On the pump of a lift table, a cable has to push a small valve pin inward to let the deck down. The part wanted turns the pull into that push.

Datum: the pivot axis, 14 mm out from the side of the valve block. "Down" is the way the cable pulls.

- Pivot: a 6 mm pin between two plates 12 mm apart.
- Valve pin: hard-chromed C45 steel, 8 mm in diameter, 12 mm below the axis. Its end stands 6 mm out of the block. It must go in at least 2.5 mm against 390 N; the first 0.5 mm only brings it up to the valve's ball.
- Cable: 2 mm wire with a 7 mm nipple, pulling down on a line 30 mm out from the axis. It moves nearly 6 mm.
- Return spring: 7.5 mm outside diameter, round the wire, pushing up from a seat below.
- At rest the part must stop against the block without pressing the valve pin.

Some oil mist; no lubrication is planned. 2,000 a year.

The directions call for a bell crank. The toe's flat face tilts as it pushes, so it bears near the lower edge of the valve pin, about 15.5 mm below the axis. With the wire at 30 mm, 390 N at the pin takes about 200 N in the wire, and 5.8 mm of cable moves the pin about 3 mm.

It is one flat piece, laser-cut from 10 mm S235, which leaves 1 mm beside each plate. The toe reaches 18 mm below the axis, so it covers the whole end of the valve pin. Above the axis a heel reaches 6 mm further in than the toe. It rests on the block just as the toe touches the pin, so the return spring has a firm stop and the valve pin isn't pressed.

The long arm is 12 mm high. A 2.5 mm hole takes the wire, and a pocket 8 mm wide and 2.5 mm deep in its lower edge keeps the spring in place. The pivot hole is 6.2 mm, so the part turns freely.

The toe rubs on a hard-chromed pin, so I case-harden the rocker, then zinc plate it. Low-carbon steel suits this and keeps a tough core.

The part in build123d (millimetres):

```python
"""Rocker. A bell crank: the wire pulls its long arm, its toe pushes the strike pin, its heel rests on the block."""

from build123d import *

BAR = 10
WIRE_HOLE, PIVOT_HOLE = 2.5, 6.2
POCKET_D, POCKET_L = 8, 2.5  # seats of the rocker spring
BLOCK_W = 100
STRIKE_OUT = 6
ROCKER_AT, ROCKER_ARM, ROCKER_W = (64, 56), 30, 12
SIDE = BLOCK_W / 2
FLIP = Rot(180, 0, 0)
ALONG_Y = Rot(-90, 0, 0)


def outline(*points, radius=0):
    with BuildSketch() as sketch:
        Polygon(*points, align=None)
        if radius:
            fillet(sketch.vertices(), radius)
    return sketch.sketch


def plate(shape, thickness, holes=()):
    """A flat piece about its middle plane; holes are (x, y, diameter)."""
    with BuildPart() as piece:
        with BuildSketch():
            add(shape)
            for x, y, d in holes:
                with Locations((x, y)):
                    Circle(d / 2, mode=Mode.SUBTRACT)
        extrude(amount=thickness / 2, both=True)
    return piece.part


heel, toe, tip, y = SIDE - ROCKER_AT[0], SIDE + STRIKE_OUT - ROCKER_AT[0], ROCKER_ARM + 7, ROCKER_W / 2
shape = outline((toe, -18), (2, -18), (9, -y), (tip, -y), (tip, y), (9, y), (2, 11), (heel, 11), (heel, 4),
                (toe, 4),
                radius=1.5)
with BuildPart() as piece:
    add(plate(shape, BAR, [(0, 0, PIVOT_HOLE)]))
    with Locations(Pos(ROCKER_ARM, -y) * ALONG_Y * FLIP):
        CounterBoreHole(WIRE_HOLE / 2, POCKET_D / 2, POCKET_L)

result = piece.part
```
